A carriage screen closes the front of a machine's drive bay and keeps snipped wire out. As it runs back past the front legs the bay widens, and a gap opens at each end. A baffle must close it. Depths are from the hood's front, widths from its middle, heights from the table.

- The front leg's inner face is at 480 and ends at a depth of 50. This face can carry the baffle.
- Behind the leg, the bay reaches out to a side sheet at 594.5.
- The screen's end is at 476. It reaches from 3 to 212 high and moves back by 100. Its folded upper edge then ends at a depth of 137.
- The screen must never touch the baffle.
- A shelf lies above, with its underside at 219. The baffle must not lift the hood off the table.
- 240 a year, for left and right.

Without a baffle, the retracted screen would leave more than 118 open between its end and the side sheet. This one carries the leg's inner face on rearward and leaves a gap of only 2.5 beside the screen, against 4 at the leg itself.

It is 1.5 DC01 sheet, 107 deep. Of that, 20 lie on the leg for the weld, and the other 87 reach back to a depth of 137, where the screen's folded edge stops. It is 215 high, from 4 above the table up to the shelf, so it never lifts the hood off its legs.

The rear edge stands free, so a lip 15 high is folded along it for stiffness. The lip points outward, away from the screen.

The piece has no holes and is the same from end to end. Turned over, it fits the other side, so one laser-cut and folded part serves both. It is powder coated after welding.

The model, in CadQuery:

```python
"""Bay baffle. It lines the bay behind a front leg, so that no gap opens beside the screen as that runs back.

It is drawn lying down: x runs along its height, from the middle, y forward from its rear edge, and z outward from the face beside the screen.
"""

import cadquery as cq

TABLE_Z = 800
SHEET = 1.5
FEED_TRAVEL = 100
TUBE = 50
HOOD_Y = 350
SHELF_Z = 1021
CARRIAGE_YS = (372, 580)
BAY_FOLD, BAFFLE_YS, BAFFLE_ZS = 15, (HOOD_Y + TUBE - 20, CARRIAGE_YS[0] + FEED_TRAVEL + 15), (TABLE_Z + 4, SHELF_Z - 2)


def angle_sheet(width, foot, height, t):
    """Sheet folded square: a foot along +y on z = 0, and an upright on y = 0."""
    return (
        cq.Workplane("YZ")
        .polyline([(0, 0), (foot, 0), (foot, t), (t, t), (t, height), (0, height)])
        .close()
        .extrude(width / 2, both=True)
        .edges(cq.selectors.NearestToPointSelector((0, 0, 0)))
        .fillet(2 * t)
        .edges(cq.selectors.NearestToPointSelector((0, t, t)))
        .fillet(t)
    )


baffle = angle_sheet(BAFFLE_ZS[1] - BAFFLE_ZS[0], BAFFLE_YS[1] - BAFFLE_YS[0], BAY_FOLD, SHEET)

result = baffle
```
